This is the fixed front of a padlockable switch, on a cabinet door that is hosed down and has no earth wire. Heights are from the door face, angles anticlockwise from three o'clock.

- Bushing: 22 mm barrel, with a 3 mm key at 90° out to 12.8 mm radius. A nut behind the door pulls down its 35 mm flange, underside at 3.7 mm.
- Seals: O-ring 29 x 1.5 mm under the flange; foam ring 39/27.2 x 2 mm on the door, squeezed by a third.
- Clear ring: 60.3 mm across, from 8.5 to 21.8 mm, with an 8.3 mm pane at 180° up to 19.4 mm.
- Padlocks: 8 mm shackles pass outward at 45°, 150° and 290°, at 10.5 to 19.5 mm, and hold the handle against 4 N m.
- Handle: a 60 mm rim turns inside; the tail sweeps over at 23.5 mm.

Room: 72 mm square. Yearly: 100,000.

The plate must carry padlock load to the bushing and keep water out of the door. With no earth wire it should insulate, so it is moulded in glass-filled nylon.

The nut clamps a solid land, 28 mm across and 3.7 mm thick. The foam lies beside it in a 1.35 mm seat, which squeezes it by 0.65 of 2 mm. The O-ring's groove is 1.2 mm deep, a squeeze of 20%.

A padlocked handle loads the keyway: 4 / 0.012 = 333 N on 1.6 x 3.7 mm, or 56 MPa.

The collar ends at 23.2 mm, 0.3 mm under the handle's tail. Its three padlock openings are at least 8.2 mm wide. They run through to the plate's back, so blades of the mould's core can form them, and water drains outside the foam ring. Only the sight window needs a slide.

The back is cored out to a 2 mm face with eight 1.2 mm ribs, which avoids a lump 8.5 mm thick.

CAD program (CadQuery, mm):

```python
"""Front plate."""

import math

import cadquery as cq

DRAFT, ROUND_DRAFT = 0.5, 0.75
PLAY = 0.2  # a side, between mouldings that run on each other
FIT = 0.1  # a side, between mouldings that nest
RIB = 1.2
PLATE, PLATE_T, FRONT_WALL = 64, 8.5, 2
COLLAR_R, COLLAR_BORE_R, COLLAR_TOP = 31.9, 30.45, 23.2
LOCK_ANGLES = (45, 150, 290)
SIGHT_ANGLE = 180
WINDOW_W, WINDOW_TOP, FLUTE_R = 8.5, 19.5, 31.3  # for padlock shackles of 5 to 8
RING_R = 30.15
RIM_EDGE = 0.3
CORNER_R = 1.2
EDGE_R = 0.8
THREAD_D = 22
PANEL_KEY_W = 3
PANEL_KEY_R = 12.8
FLANGE_D = 35
FLANGE_Z = 3.7
GLAND = 1.2
GLAND_W = 2.1
FLANGE_SEAL_D = 29
GASKET_D = 39
GASKET_SEAT = 1.35
LAND_D = 28


def cone(z, radius, amount, angle=DRAFT):
    """Round body from this level along z, its wall leaning in by the mould's draft."""
    height = abs(amount)
    end_radius = radius - height * math.tan(math.radians(angle))
    direction = cq.Vector(0, 0, math.copysign(1, amount))
    return cq.Solid.makeCone(radius, end_radius, height, cq.Vector(0, 0, z), direction)


def rounded_square(size, radius):
    return cq.Sketch().rect(size, size).vertices().fillet(radius)


def about_axis(body, angle):
    return body.rotate((0, 0, 0), (0, 0, 1), angle)


# One padlock window of the collar; it runs through to the plate's back, and so drains
lock_window = (
    cq.Workplane("XY")
    .center(PLATE / 2, 0)
    .rect(PLATE, WINDOW_W + PLAY)
    .extrude(WINDOW_TOP, taper=DRAFT)
    .intersect(cone(0, FLUTE_R + 0.3, WINDOW_TOP))
    .cut(cone(0, RING_R - 1, WINDOW_TOP, -DRAFT))
)

flute = (
    cq.Workplane(cq.Plane((0, 0, COLLAR_TOP), (1, 0, 0), (0, 0, -1)))
    .center(PLATE / 2, 0)
    .rect(PLATE, WINDOW_W)
    .extrude(COLLAR_TOP - PLATE_T, taper=DRAFT)
    .cut(cone(COLLAR_TOP, FLUTE_R, PLATE_T - COLLAR_TOP, -DRAFT))
)

plate = (
    cq.Workplane("XY")
    .placeSketch(rounded_square(PLATE, CORNER_R))
    .extrude(PLATE_T, taper=DRAFT)
    .faces(">Z")
    .edges()
    .fillet(EDGE_R)
)
plate = (
    plate.union(cone(PLATE_T - 1, COLLAR_R, COLLAR_TOP - PLATE_T + 1, ROUND_DRAFT))
    .faces(">Z")
    .edges()
    .fillet(RIM_EDGE)
)
plate = plate.cut(cone(COLLAR_TOP, COLLAR_BORE_R, PLATE_T - COLLAR_TOP, ROUND_DRAFT))

# Three padlock windows and the sight window, each behind a shallow flute
for angle in LOCK_ANGLES:
    plate = plate.cut(about_axis(lock_window, angle))
sight_window = cq.Workplane("XY", origin=(PLATE / 2 - 3, 0, PLATE_T)).box(
    3, WINDOW_W, WINDOW_TOP - PLATE_T, centered=(False, True, False)
)
plate = plate.cut(about_axis(sight_window, SIGHT_ANGLE))
for angle in (*LOCK_ANGLES, SIGHT_ANGLE):
    plate = plate.cut(about_axis(flute, angle))

# Ribbed back, the land that the nut clamps, gasket seat and the well for the bushing
back = rounded_square(PLATE - 2 * FRONT_WALL, 1)
seat = (
    cq.Workplane("XY")
    .placeSketch(back)
    .extrude(GASKET_SEAT)
    .cut(cq.Workplane("XY").circle(LAND_D / 2).extrude(GASKET_SEAT))
)
plate = plate.cut(seat)

pocket_top = PLATE_T - FRONT_WALL
pocket_depth = pocket_top - GASKET_SEAT
rib_top = RIB / 2 + pocket_depth * math.tan(math.radians(DRAFT))
rib = (
    cq.Workplane("YZ")
    .polyline(
        [
            (-RIB / 2, GASKET_SEAT),
            (RIB / 2, GASKET_SEAT),
            (rib_top, pocket_top),
            (-rib_top, pocket_top),
        ]
    )
    .close()
    .extrude(PLATE, both=True)
)
pockets = (
    cq.Workplane("XY", origin=(0, 0, GASKET_SEAT))
    .placeSketch(back)
    .extrude(pocket_depth, taper=DRAFT)
    .cut(cone(GASKET_SEAT, GASKET_D / 2 + PLAY, pocket_depth, -DRAFT))
)
for angle in (0, 45, 90, 135):
    pockets = pockets.cut(about_axis(rib, angle))
plate = plate.cut(pockets)

plate = plate.cut(cone(PLATE_T, FLANGE_D / 2 + PLAY, FLANGE_Z - PLATE_T))
gland = (
    cq.Workplane("XY", origin=(0, 0, FLANGE_Z - GLAND))
    .circle(FLANGE_SEAL_D / 2 + GLAND_W - FIT)
    .circle(FLANGE_SEAL_D / 2 - FIT)
    .extrude(GLAND)
)
plate = plate.cut(gland)

key_length = PANEL_KEY_R + PLAY
bushing_hole = (
    cq.Workplane("XY")
    .circle(THREAD_D / 2 + PLAY)
    .extrude(FLANGE_Z)
    .union(
        cq.Workplane("XY")
        .center(0, key_length / 2)
        .rect(PANEL_KEY_W + 3 * FIT, key_length)
        .extrude(FLANGE_Z)
    )
)
plate = plate.cut(bushing_hole)

result = plate
```
